A telescopic shaft has two pairs of 15 mm carbon tubes that slide past each other. One block at the end of each pair holds its own tubes and guides the other pair.

Datum: the face that its own tubes enter, z away from them.
- Own tubes: centred at x = ±12, ending at z = 32.
- Sliding tubes: at y = ±12, running right through. Each has two dry bushes in line, 17 mm outside and 20 mm long.
- A cap on the far face keeps the bushes in. It comes off with two M5 screws at x = ±12, so that worn bushes can be changed.

The shaft passes 15 N m. If the platform falls, rubber sleeves strike the datum face with 2.2 kN. The block is swung about at several g. 400 a year.

Four bores close together need a body no larger than their walls. The block is turned from 6061 bar, 44 mm across and 42 mm long, and bored from both ends.

Its own tubes are bonded 32 mm deep. A 2.2 kN blow gives 2200 / (2 × π × 15 × 32) = 0.73 MPa in the glue. Above the sockets 10 mm of metal remains, and the cap's M5 threads go there, in line with the tubes.

The bushes' seats are bored 40 mm deep from the cap's side and stop at a 2 mm lip with a 15.75 mm hole. The bushes stand on this lip, and the sliding tubes clear it. The torque puts about 15 / 0.024 = 625 N on each sliding tube, or 1 MPa on 40 mm of bush.

The walls are thin: 1.5 mm outside a bush and 0.9 mm between neighbouring bores. The block stays light for that.

The model, in FreeCAD:

```python
"""Slide block. Is bonded on one pair of tubes and guides the other pair, each in two bushes that stand on a lip."""

import FreeCAD as App
import Part
from FreeCAD import Vector

LEAD = 0.5
BOND = 0.08
TUBE_D = 15
TUBE_AT = 12
BLOCK_D = 44
BLOCK_L = 42
BLOCK_SOCKET_L = 32
TUBE_PASS = 15.75
BUSH = (15.03, 17, 20)
DOWN = Vector(0, 0, -1)
UP = Vector(0, 0, 1)


def bore(shape, points, z, d, depth, lead=0, direction=DOWN):
    """A hole from each of the points at height z, with a lead-in chamfer."""
    for x, y in points:
        place = Vector(x, y, z)
        shape = shape.cut(Part.makeCylinder(d / 2, depth, place, direction))
        if lead:
            shape = shape.cut(Part.makeCone(d / 2 + lead, d / 2, lead, place, direction))
    return shape


TUBES = [(TUBE_AT, 0), (-TUBE_AT, 0)]
BUSHES = [(0, TUBE_AT), (0, -TUBE_AT)]

block = Part.makeCylinder(BLOCK_D / 2, BLOCK_L)
block = block.makeChamfer(LEAD, [e for e in block.Edges if isinstance(e.Curve, Part.Circle)])
block = bore(block, TUBES, 0, TUBE_D + BOND, BLOCK_SOCKET_L, 0.3, UP)
block = bore(block, BUSHES, BLOCK_L, BUSH[1], 2 * BUSH[2], 0.3)
block = bore(block, BUSHES, BLOCK_L, TUBE_PASS, BLOCK_L)
block = bore(block, TUBES, BLOCK_L, 5, BLOCK_L)

result = block.removeSplitter()
Part.show(result)
```
